Please design the arm that holds a floor sensor ahead of a two-wheeled robot. Datum: wheel axis, 42 mm above the floor, and the robot's middle plane; x ahead, z up, distances to the right.

It fixes to a circuit board's front face at x 17.6, through 3.2 mm holes 19 mm right, at z 21 and z 53. The sensor is 13 wide, 12 high and 6 thick, with two 2.2 mm holes 6.5 apart. They belong at x 62, z -21, with 1 mm of adjustment up and down. The sensor looks down from 6 mm below its holes. Three thin wires reach it from above and need a hold.

A motor fills the space up to x 31.4 and z 1.4, from 14 to 38 mm right. Nearer the middle its terminals reach x 36.9. Its gear case stands from 31 mm right. The case's collar round the motor starts at 29 mm and reaches x 33.2 and z 3.1; its lug on the board starts at 21.5 mm and reaches x 23.6 and z 13.5.

When the robot tips forward, the arm must land first and keep the sensor 5 mm off the floor. Landing gives 30 N upward; a hand gives 20 N sideways. Yearly need: 20.

One flat blank with one bend covers it: 2 mm aluminium 5052-H32, which takes a 2 mm inside radius. Laser cutting needs no tool at 20 a year.

The tab is 45 mm high, reaches 14 mm inboard of the blade and lies on the board with two 3.4 mm holes. The blade stands on edge to the landing force, so its stiff direction takes the 30 N. Its lower edge slopes past the motor with about 4 mm to spare, and past the case's collar with about 2.5 mm. Tab and blade start 1.5 mm above the gear case's lug.

At the front it narrows to a 13 mm toe at z -33.5. That is 6.5 mm below the sensor's face, so the toe lands first. Even at the lowest setting the middle of the sensor's face then stays about 6 mm up, and its front corner, lower because the robot is tipped, a little over 5 mm. Upright slots, 2.3 mm wide with 2 mm of travel, set the gap. A 3.5 mm hole near the upper front corner takes a cable tie.

The hand's 20 N bends the blade at the tab by 908 N mm, or 30 MPa, with twist on top. Sideways is its weak direction.

The part in CadQuery (millimetres):

```python
"""Outrigger. x ahead and y up from the wheel axis; z to the right from the blade's inboard face,
which lies 27 right of the robot's middle plane. FIN_Y and the first figures of TAB_SCREWS
are counted from that plane, positive to the left."""

import math

import cadquery as cq

BOARD_X = 16  # rear face
BOARD_T = 1.6
BOARD_FRONT = BOARD_X + BOARD_T
FIN_Y = -27  # inboard face
FIN_T = 2
FIN_BEND_R = 2
FIN_TIP = 69
FIN_TOP = 60
FIN_TIP_TOP = 57
FIN_FOOT = -33.5  # a toe beside the sensor, which lands first and leaves it 7 above the floor
FIN_LOWER_EDGE = [(56, FIN_FOOT), (35, 4)]  # clears the motor
FIN_CORNER = 2
TAB_FOOT = 15
TAB_L = 14
TAB_SCREWS = [(-19, 21), (-19, 53)]
TAB_HOLE = 3.4
TIE_HOLE_AT = (64.5, 52)
TIE_HOLE_D = 3.5
SENSOR_AT = (62, -21)
SENSOR_SCREW_PITCH = 6.5
SENSOR_SLOT = (2.3, 2)  # width and travel
FIN_ROOT = BOARD_FRONT + FIN_T + FIN_BEND_R  # where the bend ends
FIN_CORNERS = [(FIN_ROOT + 3, FIN_TOP), (FIN_TIP, FIN_TIP_TOP), (FIN_TIP, FIN_FOOT), *FIN_LOWER_EDGE, (FIN_ROOT + 3, TAB_FOOT)]
SENSOR_SCREWS = [(SENSOR_AT[0] + way * SENSOR_SCREW_PITCH / 2, SENSOR_AT[1]) for way in (-1, 1)]

blade = (
    cq.Workplane("XY")
    .polyline([(FIN_ROOT, FIN_TOP), *FIN_CORNERS, (FIN_ROOT, TAB_FOOT)])
    .close()
    .extrude(FIN_T)
    .edges("|Z")
    .filter(lambda e: e.Center().x > FIN_ROOT + 1)
    .fillet(FIN_CORNER)
    .pushPoints([TIE_HOLE_AT])
    .circle(TIE_HOLE_D / 2)
    .cutBlind(FIN_T)
    .pushPoints(SENSOR_SCREWS)  # they set the sensor's gap
    .slot2D(SENSOR_SLOT[0] + SENSOR_SLOT[1], SENSOR_SLOT[0], 90)
    .cutBlind(FIN_T)
)

outer_r = FIN_BEND_R + FIN_T
diagonal = math.sqrt(0.5)
bend = (
    cq.Workplane("XZ", origin=(FIN_ROOT, FIN_TOP, -FIN_BEND_R))
    .moveTo(0, outer_r)
    .threePointArc((-outer_r * diagonal, outer_r * diagonal), (-outer_r, 0))
    .lineTo(-FIN_BEND_R, 0)
    .threePointArc((-FIN_BEND_R * diagonal, FIN_BEND_R * diagonal), (0, FIN_BEND_R))
    .close()
    .extrude(FIN_TOP - TAB_FOOT)
)

tab = (
    cq.Workplane("YZ", origin=(BOARD_FRONT, 0, 0))
    .moveTo(TAB_FOOT, -TAB_L)
    .rect(FIN_TOP - TAB_FOOT, TAB_L - FIN_BEND_R, centered=False)
    .extrude(FIN_T)
    .edges("|X")
    .edges("<Z")
    .fillet(FIN_CORNER)
    .pushPoints([(up, FIN_Y - y) for y, up in TAB_SCREWS])
    .circle(TAB_HOLE / 2)
    .cutBlind(FIN_T)
)

result = blade.union(bend).union(tab)
```
